In a prosthetic finger, a flat steel link bends the fingertip along with the knuckle. This part is the pivot that joins the link to the tip's steel fork.

Positions are from the fork's mid-plane. The fork's cheeks have inner faces at ±2.3 mm, and each takes one countersunk M1.6 × 3 screw on the pivot's axis, reaching in to 0.55 mm from the mid-plane. The link lies between +0.42 and +1.62 mm, with a reamed 2.5 mm hole, and turns 90° against the fork. A coil spring nearby comes to 2.6 mm from the pivot's axis.

The link pulls or pushes with up to 270 N when the fingertip is pushed. The link must not slide toward the mid-plane, and tightening the screws must not bend the cheeks or pinch the link. Expect rain and washing. 2,000 a year.

The link needs a journal and a shoulder, and the fork needs something solid to be screwed against. One stepped piece does all three. It is 4.58 mm long in a 4.6 mm gap, so the screws draw the cheeks onto it without bending them.

The small end is 2.47 mm in diameter, a running fit in the link's 2.5 mm hole. It is 1.93 mm long for a 1.2 mm link, so the link stays free. The shoulder stands 0.07 mm from the link and keeps it from moving inward. The large end is 4 mm across, which leaves 0.6 mm to the spring.

At 270 N the link bears with 270 / (2.47 × 1.2) = 91 MPa, so plastic is out. Phosphor bronze takes it and runs well against steel. An M1.6 thread goes right through, and the two screws leave 1.1 mm between their ends. I turn and tap it from bar in one chucking.

CAD program (CadQuery, mm):

```python
"""Link spacer. z = 0 is its shoulder, at +0.35 mm from the fork's mid-plane; z points the same way as in the brief."""

import cadquery as cq

PLAY = 0.03
BLADE_Z1 = 0.35  # BLADE_Z1 is the shoulder's place from the fork's mid-plane
LINK_SCREW = (1.6, 3, 3)
FORK_SLOT = 4.6
LINK_EYE = 2.5
EDGE = 0.2


def turned(outline):
    """A round piece from its half section (radius, z)."""
    return cq.Workplane("XZ").polyline(outline).close().revolve(360, (0, 0, 0), (0, 1, 0))


bore, small, long, large, thick = (LINK_SCREW[0], LINK_EYE - PLAY, FORK_SLOT / 2 - BLADE_Z1 - 0.02, 4, FORK_SLOT / 2 + BLADE_Z1)

result = turned([(bore / 2, -thick), (large / 2, -thick), (large / 2, 0), (small / 2, 0), (small / 2, long - EDGE), (small / 2 - EDGE, long), (bore / 2, long)])
```
